Two frames, 102 mm apart along the skids, hold a drone's deck above the ground. 10,000 a year. Positions are (across the skids, up), from the floor on the craft's middle line.

- Deck underside at 208: M3 screws from above at ±29 and ±42, reaching 5.9 mm in.
- Skids at (±136, 10) and payload bars at (±30, 181), all 8 mm tube, run through in rubber grommets. These need 10.5 mm holes, 12 mm long, and have 13 mm flanges.
- A battery, 45 wide and 28 high, slides through under the deck, along the tubes. Screw heads hang to 205.5 in its way. A pack that has swollen to 30.8 high must still pass.
- The payload needs 140 mm of clear height between the skids.
- Worst landing: 160 N up at one skid.
- Dry weather, grass and gravel.

One moulding in PA6-GF30 gives arch, tube eyes and battery saddle together, and 10,000 a year pays for the tool. It parts in its middle plane. Pockets from both sides leave 2.2 mm walls on a 2.2 mm web, with 1.8 mm ribs, so most of the frame is thin.

The grommets set the width at 12 mm. The saddle is 46 mm wide and lies at 174 mm, which leaves 31.5 mm under the screw heads for a swollen pack. The beam below it is 17 mm deep and ends at 157 mm, above the payload's 140.

The legs curve outward to the skids. About 100 mm above the floor the shin is 8 mm deep, and 160 N acts 23 mm to its side: 3,700 N mm over a modulus of 120 mm³ is about 30 MPa.

Four holes, 4 mm wide and 7.5 mm deep, take threaded inserts in thickened bosses under the flat top.

The part in CadQuery (millimetres):

```python
"""Leg frame."""

import math
import cadquery as cq

GEAR_H = 208                        # floor to the deck's underside
GEAR_HOLES = (29, 42)
RAIL_Y, RAIL_Z, SKID_Y = 30, 181, 136
CUSHION_D = 20
SKID_Z = CUSHION_D / 2
LEG_W, LEG_WALL, LEG_WEB, LEG_DRAFT, SKID_EYE_D = 12, 2.2, 2.2, 1, 14
LEG_OUTER = ((50, GEAR_H + 1), (110, 118), (SKID_Y + 5, SKID_Z))    # from the head down to the skid
LEG_INNER = ((64, 157), (102, 112), (SKID_Y - 4, SKID_Z))
LEG_RIBS, LEG_RIB_T = (40, 72, 104, 134, 158), 1.8
LEG_FILLET, SHIN_FILLET, SHIN_Z = LEG_WALL / 2, 0.7, LEG_RIBS[2]    # inside the pockets; those of the shin are only 2 wide
SADDLE_W, SADDLE_Z, SADDLE_CORNER = 46, 174, 2      # the battery slides through it and under the deck's screw heads, also when it has swollen
BUSH_SEAT = 10.5
M3_INSERT_HOLE = 4
M3_INSERT_DEPTH = 7.5
M3_BOSS = 8


def ordered_edges(face):
    """The lines and arcs around a flat face, end to end."""
    loose = face.outerWire().Edges()
    edges, end = [], loose[0].startPoint()
    while loose:
        edge = min(loose, key=lambda e: min((e.startPoint() - end).Length, (e.endPoint() - end).Length))
        loose.remove(edge)
        path = [edge.positionAt(t) for t in (0, 0.5, 1)]
        if (path[2] - end).Length < (path[0] - end).Length:
            path.reverse()
        edges.append(cq.Edge.makeLine(path[0], path[2]) if edge.geomType() == "LINE" else cq.Edge.makeThreePointArc(*path))
        end = path[2]
    return edges


def inset(face, amount):
    """The outline of a flat face of lines and arcs, moved inward."""
    edges = ordered_edges(face)
    ring = [edge.positionAt(t) for edge in edges for t in (0, 0.5)]
    hand = math.copysign(1, sum(a.cross(b).z for a, b in zip(ring, ring[1:] + ring[:1])))
    inward = lambda edge, t: cq.Vector(0, 0, hand).cross(edge.tangentAt(t))
    corners = []
    for before, edge in zip([edges[-1], *edges], edges):
        a, b = inward(before, 1), inward(edge, 0)
        corners.append(edge.positionAt(0) + (a + b) * (amount / (1 + a.dot(b))))
    return cq.Wire.assembleEdges([
        cq.Edge.makeLine(p, q) if edge.geomType() == "LINE"
        else cq.Edge.makeThreePointArc(p, edge.positionAt(0.5) + inward(edge, 0.5) * amount, q)
        for edge, p, q in zip(edges, corners, corners[1:] + corners[:1])])


def sink(face, z, depth, draft=0):
    """A drafted prism that goes down from height z, or up if the depth is negative, and narrows on the way."""
    start = inset(face, 0).moved(cq.Location((0, 0, z)))
    end = inset(face, abs(depth) * math.tan(math.radians(draft))).moved(cq.Location((0, 0, z - depth)))
    return cq.Solid.makeLoft([start, end], True)


def leg_outline():
    """The arch with the battery's saddle: x across the craft, y up from the floor. It rises a little past the seat, which is cut flat."""
    outer, inner = ([(-x, y) for x, y in line] for line in (LEG_OUTER, LEG_INNER))
    top, under = LEG_OUTER[0][1], LEG_INNER[0][1]
    wall = SADDLE_W / 2
    arch = (
        cq.Workplane("XY")
        .moveTo(*LEG_OUTER[0])
        .lineTo(wall, top)
        .lineTo(wall, SADDLE_Z)
        .lineTo(-wall, SADDLE_Z)
        .lineTo(-wall, top)
        .lineTo(*outer[0])
        .threePointArc(outer[1], outer[2])
        .lineTo(*inner[2])
        .threePointArc(inner[1], inner[0])
        .lineTo(*LEG_INNER[0])
        .threePointArc(LEG_INNER[1], LEG_INNER[2])
        .lineTo(*LEG_OUTER[2])
        .threePointArc(LEG_OUTER[1], LEG_OUTER[0])
        .wire()
    )
    face = cq.Face.makeFromWires(arch.val())
    face = face.fillet2D(20, [v for v in face.Vertices() if abs(v.Y - under) < 0.1])
    return face.fillet2D(SADDLE_CORNER, [v for v in face.Vertices() if abs(v.Y - SADDLE_Z) < 0.1])


def leg_pocket(outline):
    """The room between walls, ribs and web, rounded in its corners and along its floor."""
    radius = LEG_FILLET if outline.Center().y > SHIN_Z else SHIN_FILLET
    mouth = outline.fillet2D(radius + 0.2, outline.Vertices())
    pocket = cq.Workplane(obj=sink(mouth, LEG_W / 2, (LEG_W - LEG_WEB) / 2, LEG_DRAFT))
    return pocket.faces("<Z").edges().fillet(radius).val()


def leg_half():
    """One side of the leg frame's parting plane, without the insert holes."""
    skid_eyes = [(SKID_Y, SKID_Z), (-SKID_Y, SKID_Z)]
    eyes = skid_eyes + [(RAIL_Y, RAIL_Z), (-RAIL_Y, RAIL_Z)]
    rib_h = RAIL_Z - LEG_RIBS[-1]
    pockets = (
        cq.Sketch()
        .face(inset(leg_outline(), LEG_WALL))
        .push([(0, GEAR_H), (0, SKID_Z)])
        .rect(4 * SKID_Y, 2 * LEG_WALL, mode="s")
        .push(eyes)
        .circle(SKID_EYE_D / 2 + 1, mode="s")
        .push([(0, y) for y in LEG_RIBS])
        .rect(4 * SKID_Y, LEG_RIB_T, mode="s")
        .push([(side * x, GEAR_H) for x in GEAR_HOLES for side in (1, -1)])
        .rect(M3_BOSS, 2 * (M3_INSERT_DEPTH + 1.5), mode="s")
        .push([(x, RAIL_Z - rib_h / 2) for x in (-RAIL_Y, 0, RAIL_Y)])
        .rect(LEG_RIB_T, rib_h, mode="s")
        .reset()
        .clean()
        .faces()
        .vals()
    )
    eye_r = SKID_EYE_D / 2
    eye = cq.Solid.makeCone(eye_r, eye_r - LEG_W / 2 * math.tan(math.radians(LEG_DRAFT)), LEG_W / 2)
    seat = cq.Solid.makeCone(BUSH_SEAT / 2, BUSH_SEAT / 2 + 0.06, LEG_W / 2)
    return (
        cq.Workplane(obj=sink(leg_outline(), 0, -LEG_W / 2, LEG_DRAFT))
        .union(cq.Workplane("XY").pushPoints(skid_eyes).eachpoint(lambda at: eye.moved(at)))
        .cut(cq.Workplane("XY").box(4 * SKID_Y, 10, 2 * LEG_W).translate((0, GEAR_H + 5, 0)))
        .cut(cq.Workplane("XY").newObject([leg_pocket(outline) for outline in pockets]))
        .cut(cq.Workplane("XY").pushPoints(eyes).eachpoint(lambda at: seat.moved(at)))
    )


inserts = (
    cq.Workplane("XZ", origin=(0, GEAR_H, 0))
    .pushPoints([(side * x, 0) for x in GEAR_HOLES for side in (1, -1)])
    .circle(M3_INSERT_HOLE / 2)
    .extrude(M3_INSERT_DEPTH)
)
leg = leg_half().mirror("XY", union=True).cut(inserts)

result = leg
```
